This plate closes the underside of a ride-on pallet truck's chassis, below platform and battery. Hose and harness run above it. Datum: x from the centre line, y from the fork face toward the nose, z from the floor.

- Side plates: inner faces at x = ±385.5.
- Standing on it at z = 66.35: two keels 25.4 thick at x = ±180, y 180 to 928; two keels 19 thick at x = ±38, y 180 to 690; cross walls starting at y = 240, 690 and 928, the last one 9.5 thick.
- Four rubber platform buffers, 70 across with M8 threads in their feet, at x = ±290, y = 320 and 616. Together they carry 1,200 N.

The battery stands between y = 696 and 928, on rollers fixed to the two walls there and clear of this plate, and may drip. Keep at least 50 mm over the floor. Indoor use. We need 300 a year.

The plate ties keels, walls and sides together from below, so it is one flat piece that can be welded to all of them: S235, laser-cut, 6.35 mm thick. Its underside is then 60 mm over the floor, 10 more than asked.

It fills the width between the side plates, 771 mm, and runs from y = 180, where the keels begin, to 937.5, the front face of the last wall. Every upright therefore stands on it over the full length of its foot.

Four 9 mm holes take the buffers' M8 screws from below. Even if the full 1,200 N falls on one buffer, the plate spans only 193 mm there, from keel to side plate, and needs no stiffening.

In the battery's bay the two long keels divide the floor into three troughs. Each has its own 20 mm drain, at x = -250, 0 and 250; with a single drain, two troughs would hold what drips. The chassis coating covers the plate after welding.

The part in CadQuery (millimetres):

```python
"""Belly plate. Its underside is z = 0 here, 60 over the floor in the truck."""

import cadquery as cq

T6 = 6.35
T10 = 9.53
CLEAR = {3: 3.4, 4: 4.5, 6: 6.6, 8: 9, 10: 11, 12: 13.5}  # clearance holes
HALF = 395
INNER = HALF - T10
KEEL_Y = 180
BAY_Y = 690
BULKHEAD_Y = 928
FRONT_Y = BULKHEAD_Y + T10
BATTERY_Y = (BAY_Y + T6 + BULKHEAD_Y) / 2
BUFFERS = [(x, y) for x in (-290, 290) for y in (320, 616)]


def make_belly_plate():
    return (
        cq.Workplane("XY")
        .moveTo(-INNER, KEEL_Y)
        .lineTo(INNER, KEEL_Y)
        .lineTo(INNER, FRONT_Y)
        .lineTo(-INNER, FRONT_Y)
        .close()
        .pushPoints(BUFFERS)
        .circle(CLEAR[8] / 2)
        .pushPoints([(x, BATTERY_Y) for x in (-250, 0, 250)])
        .circle(20 / 2)  # drains
        .extrude(T6)
    )


result = make_belly_plate()
```
